Dirty water wrung from a mop roller runs into this tray, which the owner takes off downward to rinse. Take x forward from the roller's axis, y left from the robot's centreline and z up from the floor. The roller is 42 mm thick, its axis at z 21, its pile from y −188 to 69.5. Above the tray a scraper lets about 2.5 ml/s drip at x 22.6, z 21. A suction pipe ends at x 29.5, y 44, z 13.3, under a strainer 9 × 32 mm that stands in the tray. The carriage's front wall has its inner face at x 34.6, with catch windows 8.6 mm wide from z 17.9 to 21.2, at y −125 and 12. A separate sprung latch hangs on a 3 mm pin at x 30.5, y −164 and needs finger room from below from there to the right-hand end. The room ends at y −191 and 79, where the cover of the roller's hinge begins, and 9 mm above the floor. 200,000 a year.

Only 13.6 mm lie between roller and wall, so the tray is a long trough, 12.4 × 268.5 mm, with walls of 1.4 mm. Up to its lip it holds about 12 ml. The floor lies 1.5 mm under the pipe's mouth, so about 3 ml of that (1.5 × 9.3 × 236 mm) stays behind until the tray is rinsed. The other 9 ml take some 3.5 seconds of flow if the suction pauses.

A thin lip reaches toward the roller, to within 0.1 mm of the pile, and catches drops that run off the scraper's edge. Below it twelve teeth, 20.2 mm apart, comb hair from the pile.

Two barbs on the front wall snap into the windows. They are ramped both ways, so the tray goes in with a push and, once the latch is freed, comes out with a pull. At the right-hand end the floor steps up to z 14.2. That leaves room for the latch and a fingertip, and a boss there grips the latch's pin in a 2.96 mm hole. PC-ABS is tough enough for the barbs, and a two-plate mould with a stepped parting makes the tray.

The model, in build123d:

```python
"""Drip tray. The roller's axis lies at x = -88.5 here, so add 88.5 to get the brief's x; y and z are the brief's."""

from build123d import *

DRAFT, TALL = 1, 0.6  # degrees: usual, and on tall walls, which lean so much
CARRIAGE_Z = 11
ROLLER_Y = (-188, 69.5)
TRAY, TRAY_Z, TRAY_TOP, TRAY_BARBS, COMB_PITCH = (-66.8, -54.4, -190.5, 78), 10.3, 20, (-125, 12), 20.2


def outline(*corners):
    """A polygon; a third number rounds that corner."""
    face = Face(Wire.make_polygon([c[:2] for c in corners]))
    for x, y, r in (c for c in corners if len(c) > 2 and c[2]):
        face = face.fillet_2d(r, [face.vertices().sort_by_distance((x, y))[0]])
    return face if face.normal_at().Z > 0 else -face


def rect(x0, x1, y0, y1, r=0):
    return outline((x0, y0, r), (x1, y0, r), (x1, y1, r), (x0, y1, r))


def grown(box, by):
    return box[0] - by, box[1] + by, box[2] - by, box[3] + by


def disc(d, x=0, y=0):
    return Face(Wire.make_circle(d / 2, Plane((x, y, 0))))


def discs(d, places):
    return [disc(d, *p) for p in places]


PLANES = {"z": (Plane.XY, 1), "y": (Plane.XZ, -1), "x": (Plane.YZ, 1)}


def pad(sketch, start, end, draft=DRAFT, on="z", mode=Mode.ADD):
    """Extrudes from one level to another, narrowing by the draft."""
    plane, sense = PLANES[on] if isinstance(on, str) else (on, 1)
    base = plane.offset(sense * start)
    way = plane.z_dir * sense * (1 if end > start else -1)
    faces = [base * f for s in (sketch if isinstance(sketch, list) else [sketch]) for f in s.faces()]
    if not draft:
        return extrude(faces, abs(end - start), dir=way, mode=mode)
    prisms = extrude(faces, abs(end - start), dir=way, mode=Mode.PRIVATE).solids()
    flanks = lambda prism: [f for f in prism.faces() if abs(f.normal_at().dot(way)) < 0.5]
    return add([p.draft(flanks(p), Plane(base.origin, z_dir=way), draft) for p in prisms], mode=mode)


def pocket(sketch, start, end, draft=DRAFT, on="z"):
    pad(sketch, start, end, draft, on, Mode.SUBTRACT)


def holes(d, places, start, end, on="z"):
    pocket(discs(d, places), start, end, 0, on)


BARB_Z = TRAY_TOP - 2.1
CATCH_ROOT = (-58, -164)
RECESS_TOP = 14.2
GUTTER_Z = 17
TRAY_FLOOR, RECESS_END = TRAY_Z + 1.5, -161

x0, x1, y0, y1 = TRAY
comb, lip = [-157 + k * COMB_PITCH for k in range(12)], x0 - 1
with BuildPart() as tray:
    pad(rect(*TRAY, 1.5), TRAY_TOP, TRAY_Z)
    pad(outline((x0 + 0.2, GUTTER_Z - 3), (lip, GUTTER_Z - 0.6), (lip, GUTTER_Z), (x0 + 1, GUTTER_Z), (x0 + 1, GUTTER_Z - 3)), ROLLER_Y[0] + 0.5, ROLLER_Y[1], 0, "y")  # reaches under the scraper's edge
    pad([rect(x0 - 1.7, x0 + 1, y - 0.65, y + 0.65) for y in comb], GUTTER_Z, TRAY_Z - 0.5, TALL)  # combs hair from the pile
    pad([rect(x0, x0 + 7, y - 0.55, y + 0.55) for y in comb[3:]], TRAY_Z + 0.5, TRAY_Z - 0.5, 0)
    pad([rect(x0 + 0.3, x1 - 0.3, y - 0.55, y + 0.55) for y in (RECESS_END + 0.8, comb[2])], TRAY_Z + 0.5, TRAY_Z - 0.5, 0)
    pad(rect(x0 + 2.3, x1 - 1.5, -158.3, -119, 0.8), TRAY_Z, TRAY_Z - 0.7, 0)
    barb = [(-0.8, CARRIAGE_Z), (0.3, CARRIAGE_Z), (0.38, BARB_Z), (1.1, BARB_Z + 0.7), (1.1, BARB_Z + 0.9), (0.38, TRAY_TOP), (-0.8, TRAY_TOP)]  # ramped both ways
    for y in TRAY_BARBS:
        pad(outline(*((x1 + u, z) for u, z in barb)), y - 4, y + 4, 0, "y")
    with BuildPart(mode=Mode.PRIVATE) as trough:
        pad(rect(*grown(TRAY, -1.4), 0.5), TRAY_TOP, TRAY_FLOOR)
        pocket(rect(x0, x1, y0, RECESS_END + 1.4), TRAY_Z, RECESS_TOP + 1.2)
        pad(outline((lip - 1, TRAY_TOP), (lip - 1, GUTTER_Z), (lip + 0.6, GUTTER_Z), (x0 + 2, GUTTER_Z - 1.2), (x0 + 2, TRAY_TOP)), ROLLER_Y[0] + 0.5, ROLLER_Y[1], 0, "y")
    add(trough.part, mode=Mode.SUBTRACT)
    pad(disc(5.8, *CATCH_ROOT), RECESS_TOP, TRAY_TOP - 1)
    pocket(rect(x0 + 1.4, x1 + 1, y0 + 1.4, RECESS_END), TRAY_Z, RECESS_TOP)  # for the latch, and the finger that works it
    holes(2.96, [CATCH_ROOT], RECESS_TOP, RECESS_TOP + 3.6)

result = tray.part
```
